A toy's head turns in its body on a hollow neck. One part at the neck's lower end must keep the head on, limit its turn and make it click. Heights are from the neck's end, positive upward.

The neck comes in two halves that close round the part. At its end is a ledge 2.1 thick with a square hole, 7.9 across flats, its corners ahead, behind and at the sides, the front one filled to 4.4 from the axis; above the ledge the bore is 11.5. The body's bearing wall has its underside at +0.15 and a hole of 15.8. Straight behind the axis a fixed rib, 2.4 wide, reaches in to radius 9.2, from −3 to +0.7. The head must turn 90° each way from straight ahead. A springy nose presses on the part from behind at −5.4; left free, its tip would stand at radius 7.35.

A cable plug, 4.5 by 3.1, has to pass through. Loads are 90 N upward and 0.34 N m. It runs unlubricated, and we need 150,000 a year.

Sliding, clicking and a dry bearing point to acetal, and injection moulding with two slides can form a waist between two flanges.

The waist is a square, 7.8 across flats, with one corner cut to match the neck, so it enters one way only. A head 11.2 across sits above the ledge and carries the pull. The bore of 5.7 passes the plug, whose diagonal is 5.5. That leaves about 32 mm² of square: 90 N gives 2.8 MPa.

Below, a flange of 9 radius turns under the bearing wall and clears the rib. Over 167° it grows to 10.3, and the ends of this wide part meet the rib after 90° each way. The ends are radial and the rib's sides parallel, so they meet at 7° and the rib's inner edge touches first. 0.34 N m at 9.3 mm is 37 N. The rib's ABS yields at some 40 MPa, so the edge beds in until a strip of 0.3 × 2.9 mm carries this, 0.04 mm deep: it leaves a mark, but the stop holds.

The lowest 4.4 mm carry 21 rounded teeth, one click every 17°. A recess inside them evens out the wall.

The model, in CadQuery:

```python
"""Neck ring. Keyed in the head's hollow neck, whose end lies at Z = 63.6; the front is -Y. Its flange keeps the head on, the wide half of it meets the stop, and the teeth rattle."""

import math
import cadquery as cq

WALL = 2.0
RIB = 1.2
DRAFT = 0.8
HEAD_YAW = 17
NECK_SWING = 90  # each way
NECK_D, NECK_END_Z = 15.5, 63.6  # hollow spigot
NECK_KEY, NECK_KEY_CUT, NECK_LEDGE = 5.5, 1.2, 2.1  # half diagonal, cut corner and depth of the square that keys the click ring one way
NECK_FLANGE_R, NECK_FLANGE_Z = (9, 10.3), 60.6  # click ring
NECK_TEETH, NECK_TEETH_R, NECK_TEETH_Z, NECK_BORE_D = 21, 8.7, 56.2, 5.7  # the bore passes the cable plug
CLICK_DEPTH = 1


def polar(radius, angle):
    return radius * math.cos(math.radians(angle)), radius * math.sin(math.radians(angle))


def rod(start, end, d, draft=DRAFT):
    """A round boss or core pin, d across at its start, widening by its draft toward its end."""
    run = cq.Vector(end) - cq.Vector(start)
    return cq.Solid.makeCone(d / 2, d / 2 + run.Length * math.tan(math.radians(draft)), run.Length, cq.Vector(start), run)


def sector(radii, angles, z, length):
    """A part of a ring at height z, drawn out over length."""
    (r0, r1), (a0, a1) = radii, angles
    middle = (a0 + a1) / 2
    return (
        cq.Workplane("XY", origin=(0, 0, z))
        .moveTo(*polar(r0, a0))
        .lineTo(*polar(r1, a0))
        .threePointArc(polar(r1, middle), polar(r1, a1))
        .lineTo(*polar(r0, a1))
        .threePointArc(polar(r0, middle), polar(r0, a0))
        .close()
        .extrude(length)
    )


def lobed(radius, lobes, z, length):
    """A click wheel: rounded teeth with no land between them, the first notch on +x."""
    points = [polar(radius + 0.15 if k % 2 else radius - CLICK_DEPTH - 0.2, k * 180 / lobes) for k in range(2 * lobes)]
    return cq.Workplane("XY", origin=(0, 0, z)).polyline(points).close().extrude(length).edges("|Z").fillet(0.4)


low, high = NECK_FLANGE_R
spread = 180 - NECK_SWING - math.degrees(math.asin(RIB / high))
flange_h = NECK_END_Z - 0.05 - NECK_FLANGE_Z

teeth = lobed(NECK_TEETH_R, NECK_TEETH, NECK_TEETH_Z, NECK_FLANGE_Z - NECK_TEETH_Z).rotate((0, 0, 0), (0, 0, 1), 90 - HEAD_YAW)
flange = (
    cq.Workplane("XY", origin=(0, 0, NECK_FLANGE_Z))
    .circle(low)
    .extrude(flange_h)
    .union(sector((low - 1, high), (-90 - spread, -90 + spread), NECK_FLANGE_Z, flange_h))
)
key = (
    cq.Workplane("XY", origin=(0, 0, NECK_END_Z - 0.05))
    .polyline([*(polar(NECK_KEY, 90 * k) for k in range(3)), *((s * NECK_KEY_CUT, NECK_KEY_CUT - NECK_KEY) for s in (-1, 1))])
    .close()
    .extrude(NECK_LEDGE + 0.1)
)
cap = (
    cq.Workplane("XY", origin=(0, 0, NECK_END_Z + NECK_LEDGE + 0.05))
    .circle((NECK_D - 2 * WALL - 0.3) / 2)
    .extrude(WALL - 0.05)
)

result = (
    teeth.union(flange)
    .union(key)
    .union(cap)
    .cut(cq.Workplane(obj=rod((0, 0, NECK_FLANGE_Z + 0.3), (0, 0, NECK_TEETH_Z), 2 * NECK_TEETH_R - 5, 2)))
    .cut(cq.Workplane(obj=rod((0, 0, NECK_END_Z + NECK_LEDGE + WALL), (0, 0, NECK_TEETH_Z), NECK_BORE_D)))
)
```
